Shoulders and elbows of a toy robot are posed by hand and must click every 15 degrees; this part is the half of the click joint that slides but does not turn. It faces 24 radial teeth, 10 mm across, on an acetal or ABS part, rides on a stem that widens from 5.05 mm at its free end to 5.3 mm at the teeth, and is pushed by a spring of 8.4 mm outside diameter with 64 N when seated and 76 N at the tooth tips, 3 mm behind the teeth. A fork 5.4 mm wide, between radii of 10 and 11.3 mm, keeps it from turning; the joint should hold 0.245 N·m and survive 0.5 N·m, and 400,000 are wanted a year.

The tooth angle sets the holding torque. At a mean radius of 3.9 mm and 64 N, flanks of 40 degrees hold 0.21 N·m without friction and about 0.28 N·m with a coefficient of 0.15. That just covers the 0.245 asked, so it needs a test. Steeper teeth would hold more but be harder for a child to turn.

The teeth are 0.55 mm high at the rim and shallower inward, so they meet along their whole length. Nylon is tough, and as a different plastic from its partners it wears less against them.

One tab, 5.2 mm wide, reaches a radius of 12.2 mm, past the fork. At 0.5 N·m it feels about 47 N, which bends its root at 47 × 5.65 / 10.1 = 26 MPa. It lies 0.75 mm below the tooth plane, clear of the turning part. The bore is 5.5 mm, and the flat back seats the spring.

CAD program (build123d, mm):

```python
"""Detent ring."""

import math
from functools import cache
from build123d import *

Z = Vector(0, 0, 1)
STANDING = (Align.CENTER, Align.CENTER, Align.MIN)
ADD = Mode.ADD
CUT = Mode.SUBTRACT
DRAFT = 0.6
CLICKS = 24
CLICK_D = 10
CLICK_BORE = 5.5
CLICK_HIGH = 0.55
RING_T = 3
RING_TAB = (5.2, 12.2)
TAB_SUNK = 0.75


def rounds(points, way, d, length, draft=0.0, mode=ADD):
    """Round posts or holes from each point along way; they widen by the draft."""
    with Locations(*[Plane(Vector(p), z_dir=way).location for p in points]):
        if draft:
            Cone(d / 2, d / 2 + length * math.tan(math.radians(draft)), length, align=STANDING, mode=mode)
        else:
            Cylinder(d / 2, length, align=STANDING, mode=mode)


def block(x, y, z, pull="y", draft=DRAFT):
    """A rib or pocket between these bounds; along the pull they are (tip, root), and it widens toward the root."""
    spans, k = [x, y, z], "xyz".index(pull)
    (a0, a1), (b0, b1) = (sorted(spans[(k + i) % 3]) for i in (1, 2))
    ends = []
    for at in spans[k]:
        g = abs(at - spans[k][0]) * math.tan(math.radians(draft))
        corners = [(at, a0 - g, b0 - g), (at, a1 + g, b0 - g), (at, a1 + g, b1 + g), (at, a0 - g, b1 + g)]
        ends.append(Wire.make_polygon([c[-k:] + c[:-k] for c in corners]))
    return Solid.make_loft(ends, ruled=True)


def about(middle, size):
    return middle - size / 2, middle + size / 2


@cache
def click_grooves():
    """Cuts radial teeth about z = 0 in what lies below; a groove lies on +x."""
    slope, side = CLICK_HIGH / CLICK_D, math.tan(math.pi / CLICKS)
    ends = [Wire.make_polygon([(r, 0, -slope * r), (r, 2 * side * r, 3 * slope * r), (r, -2 * side * r, 3 * slope * r)]) for r in (CLICK_BORE / 2 - 1, CLICK_D / 2 + 0.6)]
    with BuildPart() as grooves:
        with PolarLocations(0, CLICKS):
            add(Solid.make_loft(ends, ruled=True))
    return grooves.part


def clicks(plane, bore, deep):
    """A toothed tube: its teeth lie about the plane and point along it."""
    with BuildPart() as tube:
        rounds([(0, 0, -deep)], Z, CLICK_D, deep + CLICK_HIGH / 2 + 0.01)
        add(click_grooves(), mode=CUT)
        Hole(bore / 2)
    return plane * tube.part


with BuildPart() as ring:
    add(clicks(Plane.XY.rotated((0, 0, 180 / CLICKS)), CLICK_BORE, RING_T))
    add(block((CLICK_BORE / 2, RING_TAB[1]), about(0, RING_TAB[0]), (-RING_T, -TAB_SUNK), draft=0))
    Hole(CLICK_BORE / 2)

result = ring.part
```
